In a spring-applied holding brake, this moving plate is pushed against a lining ring, 84 to 110 mm across, by twelve springs of 150 N on a 123 mm circle. A magnet pulls it back with 1,900 N over 0.25 mm, or 0.4 mm when worn. The magnet's poles span radii 32 to 42 and 55 to 69 mm, with the coil between. On the same 123 mm circle stand three 10 mm spacers at 0°, 120° and 240°, which must stop the plate from turning under 35 N m, and three M6 screw heads, 10 mm across, midway between them. A 62 mm bearing has to pass through the middle at assembly, and in service the nose of the brake's hub, 62.7 mm across, turns with the shaft 3 mm deep in the plate's bore. The room is 148 mm across; 4,000 plates a year.

The plate is part of the magnet's circuit, so it must be soft magnetic steel and thick enough where the flux crosses the coil. For 1,900 N the flux is about 2.6 mWb. At radius 42 a 7.5 mm plate gives it 1,980 mm², or 1.3 T, which S235 carries without saturating.

It is a flat outline, so it is laser-cut from plate and then ground on both faces, because its thickness enters the 0.25 mm gap directly. The outside is 138 mm, to cover the outer pole, and the 65 mm bore clears the bearing by 1.5 mm a side and the hub's turning nose by 1.15 mm.

Three notches 10.5 mm wide slide on the spacers. Each takes about 35/0.0615/3 = 190 N. Three more, 12 mm wide, clear the screw heads.

The model, in CadQuery:

```python
"""Armature. Three notches ride on the spacers; three wider ones pass the mounting screws."""

import cadquery as cq

BRAKE_D = 138
BRAKE_PCD = 123
NOTCH_PLAY = 0.5
ARMATURE_T = 7.5
ARMATURE_BORE = 65
SPACER_D = 10
SPACER_ANGLES, BRAKE_BOLT_ANGLES = (0, 120, 240), (60, 180, 300)

part = cq.Workplane("XY").circle(BRAKE_D / 2).circle(ARMATURE_BORE / 2).extrude(ARMATURE_T)

for angles, width in ((SPACER_ANGLES, SPACER_D + NOTCH_PLAY), (BRAKE_BOLT_ANGLES, 12)):
    notches = (
        cq.Workplane("XY")
        .polarArray(BRAKE_PCD / 2 + 10, angles[0], 360, 3)
        .slot2D(20 + width, width)
        .extrude(ARMATURE_T)
    )
    part = part.cut(notches)

result = part
```
